To cool a mains motor and then the finned oil tank ahead of it, this fan must draw air from behind through a round eye 52 mm across and throw it outward, so that it can pass forward round the rim. It sits on a knurled shaft seat 17.56 mm across and 12 mm long, against a 19 mm collar at the rear; from the seat's front end, the tank's hub begins 3.5 mm ahead and the plate with the eye 14 mm behind. Four posts stand 40.4 mm from the axis, 28° either side of top and bottom; speed reaches 20,000 rpm unloaded, and 3,000 a year are needed.

Air comes from one side only, so a 2 mm disc closes the front and radial blades stand on its back. They run from 22.2 mm radius, inside the eye's edge, to 38.2 mm, and end 2 mm from the plate. At 78 mm across, the rim clears the posts by 1.4 mm.

The rim runs at 82 m/s at 20,000 rpm, which stresses a ring of this nylon by about 1,360 × 82² = 9 N/mm². PA6-GF30 bears that, and one moulding gives disc, hub and blades.

There are 17 blades of 1.5 mm, so no two posts are centred on a blade at the same moment. They have 1° of draft and 0.6 mm root radii. The bore is 17.5 mm over its middle 4 mm, for a press fit on the knurl. It opens slightly to both ends, because the mould's cores meet in the middle.

The model, in CadQuery:

```python
"""Fan."""

import cadquery as cq

FAN_D = 78
FAN_W = 12
FAN_BLADES, FAN_BLADE, RIB_ROOT_R = 17, (16, 1.5), 0.6
FAN_SEAT_D = 17.5

r = FAN_SEAT_D / 2
fan = (
    cq.Workplane("XZ")
    .polyline([
        (r + 0.06, 0), (FAN_D / 2, 0), (FAN_D / 2, 2), (r + 3.2, 2),
        (r + 3, FAN_W), (r + 0.06, FAN_W), (r, FAN_W / 2 + 2), (r, FAN_W / 2 - 2),
    ])
    .close()
    .revolve(360, (0, 0), (0, 1))
    # root of the hub
    .edges("%CIRCLE")
    .edges(cq.selectors.RadiusNthSelector(-2))
    .fillet(1.5)
)

blades = (
    cq.Workplane("XY", origin=(0, 0, 2))
    .polarArray((FAN_D - FAN_BLADE[0]) / 2 - 0.8, 0, 360, FAN_BLADES)
    .rect(*FAN_BLADE)
    .extrude(FAN_W - 2, taper=1)
)

# the straight edges on top of the disc are the blade roots
fan = (
    fan.union(blades)
    .edges("%LINE")
    .filter(lambda e: abs(e.Center().z - 2) < 1e-3)
    .fillet(RIB_ROOT_R)
)

result = fan
```
